The body of a 5/2 air valve guides the spool and joins its five ports. Datum: middle of the spool bore; x along it, outlets toward −y.

- Spool: 7 mm bore; its centre moves from x = −2 to 2. Rings 0.9 mm thick stand 3.15, 14.85 and 24.8 mm either side of it.
- Chambers along x: 5, 4, 1, 2, 3. Supply never meets exhaust.
- Back: G1/4 supply at x = 0, G1/8 exhausts at ±18.
- Port block at y = −14: outlets at x = ±10 inside 13.6 mm square seals; M3 screws at x, z = ±(22.2, 3.4).
- Piston plates at x = ±28.5: 1 mm gasket cord, supply air at y = −10; M3 screws at y, z = (−10.5, ±6.1), (12, ∓6.1).
- M4: two side threads 20 mm apart; two through-screws on a 45 × 12.8 mm diagonal.
- 7 bar, 700 l/min, −10 to 50 °C.
- 20 mm pitch, at most 80 g, 200,000 a year.

The ring positions fix the lands, and the rest is arranged round them. I die-cast the body in A380. Without the pads at its back, its envelope of 57 × 32 × 18 mm is 33 cm³; with a third cored away it weighs about 60 g, where zinc would weigh about 145 g. Draft would spoil the seal's fit, so the 7 mm bore is reamed.

Land edges at 3.15 and 14.85 mm put all four switching rings at the edges of their lands in mid-stroke. Lead-ins 0.35 mm long ease them back into the bore. The end lands are 7.1 mm long, so a 0.9 mm ring moving 4 mm never leaves them.

A 2.3 mm passage takes supply air to both ends. Each outlet therefore has two windows, one on either side of it, which leave 1.2 mm of metal round the lands.

The 18 mm thickness leaves 2.4 mm beside the G1/4 thread. The mounting holes pass 5.7 mm from the exhaust axes and cut into those seats, so silencers must seal on their threads.

CAD program (FreeCAD, mm):

```python
"""Body."""

import math
import FreeCAD as App
import Part
from FreeCAD import Vector

G14 = (13.157, 1.337, 11.8)
G18 = (9.728, 0.907, 8.8)
TAP_DRILL = {1.6: 1.25, 2: 1.6, 3: 2.5, 4: 3.3}
CAST_DRAFT, CORE_DRAFT = 1.5, 2.5
BODY_END, BODY_T, PLATE_T, CHEEK_END = 28.5, 18, 17.7, 25.3
FRONT, BACK, PAD = -14, 18, 19.2
BORE = 7
LEAD_IN = (0.35, 0.2)
CHAMBERS = [(-2.8, 2.8, 10), (6.2, 11.8, 7.5), (15.2, 20.7, 10)]  # from, to and diameter of 1, 2 and 3; 4 and 5 mirror them
WINDOW_X, WINDOW_Z, WINDOW_H, LAND_WALL = 9.6, 4.3, 4.2, 1.2  # two windows lead from chamber 2 or 4 to its outlet
EXHAUST_X, SUPPLY_FLOOR, EXHAUST_FLOOR, PORT_CHAMFER, G14_DEPTH = 18, 4.6, 6.4, 0.4, 12.5
PORTS = [(-EXHAUST_X, G18, 9, EXHAUST_FLOOR), (0, G14, G14_DEPTH, SUPPLY_FLOOR), (EXHAUST_X, G18, 9, EXHAUST_FLOOR)]  # x, thread, its depth and floor of 5, 1, 3
PASSAGE_Y, PASSAGE_Z, PASSAGE_D = -10, -0.25, 2.3  # pilot air to both ends; in the body it keeps away from the port block's screws
MOUNT_X, MOUNT_Z, MOUNT_D, MOUNT_SEAT = 22.5, 6.4, 4.2, -9.6
BRACKET_X, BRACKET_Y = 10, 10
PLATE_SCREWS = [(-10.5, 6.1), (12, -6.1)]  # y, z on the piston plate at +x; the one at -x has them turned about y
GROOVE_W = 1.5
GROOVE_DEPTH = 0.8
END_LOOPS = [((0, 0), 7.5), ((PASSAGE_Y, PASSAGE_Z), 2.5)]
BLOCK_SCREWS = [(22.2, 3.4), (-22.2, -3.4)]  # x, z
X, Y, Z = Vector(1, 0, 0), Vector(0, 1, 0), Vector(0, 0, 1)


def turned(profile):
    """An outline of (x, radius) revolved about x."""
    points = [Vector(x, r, 0) for x, r in profile]
    return Part.Face(Part.makePolygon(points + points[:1])).revolve(Vector(0, 0, 0), X, 360)


def rounded_rectangle(width, height, radius, z=0):
    """A centred outline with round corners."""
    x, y = width / 2 - radius, height / 2 - radius
    centres = [(x, y), (-x, y), (-x, -y), (x, -y)]
    arcs = [Part.makeCircle(radius, Vector(cx, cy, z), Z, 90 * i, 90 * i + 90) for i, (cx, cy) in enumerate(centres)]
    edges = []
    for arc, following in zip(arcs, arcs[1:] + arcs[:1]):
        edges += [arc, Part.makeLine(arc.Vertexes[-1].Point, following.Vertexes[0].Point)]
    return Part.Wire(edges)


def pocket(start, way, width, height, depth, radius, angle):
    """A drafted prism with round corners, along y or against it; width lies along x."""
    inset = depth * math.tan(math.radians(angle))
    mouth = rounded_rectangle(width, height, radius)
    floor = rounded_rectangle(width - 2 * inset, height - 2 * inset, radius - inset, depth)
    prism = Part.makeLoft([mouth, floor], True, True)
    prism.Placement = App.Placement(start, App.Rotation(Z, way))
    return prism


def coring(start, way, width, height, depth, radius, angle):
    """A pocket with a rounded floor."""
    prism = pocket(start, way, width, height, depth, radius, angle)
    floor_edges = [e for e in prism.Edges if abs((e.CenterOfMass - start).dot(way) - depth) < 0.001]
    return prism.makeFillet(0.5, floor_edges)


def tapped(at, way, size, length, depth):
    """What drill and tap take away."""
    r = TAP_DRILL[size] / 2
    cut = turned([(0, 0), (0, size / 2), (length, size / 2), (length, r), (depth, r), (depth + 0.6 * r, 0)])
    cut.Placement = App.Placement(at, App.Rotation(X, way))
    return cut


def port(at, way, thread, length, depth):
    """A chamfered pipe thread in a flat-bottomed hole."""
    r, core = thread[0] / 2, thread[2] / 2
    profile = [(0, 0), (0, r + PORT_CHAMFER), (PORT_CHAMFER, r), (length, r), (length, core), (depth, core), (depth, 0)]
    cut = turned(profile)
    cut.Placement = App.Placement(at, App.Rotation(X, way))
    return cut


def end_seal_groove(side, width):
    """A figure of eight round the bore and the pilot passage."""
    outer, inner = [
        [Part.makeCylinder(radius + grow, GROOVE_DEPTH, Vector(side * BODY_END, y, side * z), -side * X)
         for (y, z), radius in END_LOOPS]
        for grow in (width / 2, -width / 2)
    ]
    groove = outer[0].fuse(outer[1]).removeSplitter()
    for loop in inner:
        groove = groove.cut(loop)
    return groove


def body_casting():
    length = BACK - FRONT
    body = Part.makeBox(2 * BODY_END, length, PLATE_T, Vector(-BODY_END, FRONT, -PLATE_T / 2))
    cheeks = Part.makeBox(2 * CHEEK_END, length, BODY_T, Vector(-CHEEK_END, FRONT, -BODY_T / 2))
    body = body.fuse(cheeks).removeSplitter()
    for side in (1, -1):
        body = body.cut(Part.makeBox(8.6, 1.8, 8, Vector(side * 22 - 4.3, BACK - 0.9, side * BODY_T / 2 - 4)))

    # seats of the back ports, and feet round the mounting holes
    r = 15.2 / 2
    slot = Part.Wire([
        Part.makeLine(Vector(-EXHAUST_X, PAD, -r), Vector(EXHAUST_X, PAD, -r)),
        Part.Arc(Vector(EXHAUST_X, PAD, -r), Vector(EXHAUST_X + r, PAD, 0), Vector(EXHAUST_X, PAD, r)).toShape(),
        Part.makeLine(Vector(EXHAUST_X, PAD, r), Vector(-EXHAUST_X, PAD, r)),
        Part.Arc(Vector(-EXHAUST_X, PAD, r), Vector(-EXHAUST_X - r, PAD, 0), Vector(-EXHAUST_X, PAD, -r)).toShape(),
    ])
    seats = Part.Face(slot).extrude(Vector(0, -3, 0))
    seats = seats.fuse(Part.makeCylinder(8.2, 3, Vector(0, PAD, 0), -Y))
    for side in (1, -1):
        outline = rounded_rectangle(2 * (CHEEK_END - MOUNT_X), BODY_T - 2 * MOUNT_Z, 1)
        foot = Part.Face(outline).extrude(Vector(0, 0, 3))
        foot.Placement = App.Placement(Vector(side * MOUNT_X, PAD, -side * MOUNT_Z), App.Rotation(Z, -Y))
        seats = seats.fuse(foot)
    body = body.fuse(seats.removeSplitter()).removeSplitter()

    body = body.cut(coring(Vector(0, SUPPLY_FLOOR + 0.5, 0), -Y, 5.2, 9.6, 16.8, 1.5, CORE_DRAFT))  # chamber 1 reaches the pilot passage
    for side in (1, -1):
        body = body.cut(coring(Vector(side * EXHAUST_X, EXHAUST_FLOOR + 0.5, 0), -Y, 5.2, 7, 14.2, 1.8, CORE_DRAFT))  # chambers 3 and 5
        lands = Part.makeCylinder(BORE / 2 + LAND_WALL, EXHAUST_X, Vector(0, 0, 0), side * X)
        for z in (WINDOW_Z, -WINDOW_Z):  # chambers 2 and 4 open on both sides of the pilot passage, and widen over the lands
            window = pocket(Vector(side * WINDOW_X, FRONT - 0.5, z), Y, 9.8, WINDOW_H, 14, 1.9, CAST_DRAFT)
            body = body.cut(window.cut(lands))
            body = body.cut(coring(Vector(side * sum(CHAMBERS[1][:2]) / 2, FRONT - 0.5, z), Y, 6.1, WINDOW_H, 16.5, 1.2, CAST_DRAFT))
        body = body.cut(pocket(Vector(side * MOUNT_X, FRONT - 0.5, -side * (MOUNT_Z + 2)), Y, 7.6, 11.6, MOUNT_SEAT - FRONT + 0.5, 3.7, CORE_DRAFT))
        # field for the port's letter
        body = body.cut(Part.makeBox(2.2, 0.8, 2.6, Vector(side * 26.7 - 1.1, FRONT - 0.4, side * 5.8 - 1.3)))
    return body.removeSplitter()


BRACKET_HOLES = [tapped(Vector(x, BRACKET_Y, BODY_T / 2), -Z, 4, 8, BODY_T + 0.5) for x in (-BRACKET_X, BRACKET_X)]
BLOCK_HOLES = [tapped(Vector(x, FRONT, z), Y, 3, 6.8, 8) for x, z in BLOCK_SCREWS]
END_HOLES = [tapped(Vector(side * BODY_END, y, side * z), -side * X, 3, length, length + 0.8)  # the second runs into the mounting hole, which leaves its screw 3.9
             for side in (1, -1) for (y, z), length in zip(PLATE_SCREWS, (4.5, 5.6))]


def chamber_flank(n, side):
    """(x, radius) from the bore to the floor of the nth recess from the middle; the outermost flank slopes clear of the mounting hole."""
    x, floor = CHAMBERS[n][side > 0], CHAMBERS[n][2] / 2
    return [(x + side * LEAD_IN[0], BORE / 2), (x, BORE / 2 + LEAD_IN[1]), (x - 1.4 if (n, side) == (2, 1) else x, floor)]


half = chamber_flank(0, 1)[::-1]
for n in (1, 2):
    half += chamber_flank(n, -1) + chamber_flank(n, 1)[::-1]
half += [(BODY_END - LEAD_IN[0], BORE / 2), (BODY_END, BORE / 2 + LEAD_IN[1]), (BODY_END, 0)]

cuts = [turned([(-x, r) for x, r in half[::-1]] + half)]
cuts += [port(Vector(x, PAD, 0), -Y, thread, length, PAD - floor) for x, thread, length, floor in PORTS]
for side in (1, -1):
    cuts.append(Part.makeCylinder(PASSAGE_D / 2, BODY_END - 1, Vector(side * BODY_END, PASSAGE_Y, side * PASSAGE_Z), -side * X))
    cuts.append(Part.makeCylinder(MOUNT_D / 2, PAD - FRONT, Vector(side * MOUNT_X, FRONT, -side * MOUNT_Z), Y))
    cuts.append(end_seal_groove(side, GROOVE_W))
cuts += BRACKET_HOLES + BLOCK_HOLES + END_HOLES
cuts += [Part.makeCone(2.2, 1.7, 0.5, Vector(x, BRACKET_Y, BODY_T / 2), -Z) for x in (-BRACKET_X, BRACKET_X)]

body = body_casting()
for cut in cuts:
    body = body.cut(cut)

result = body.removeSplitter()
Part.show(result)
```
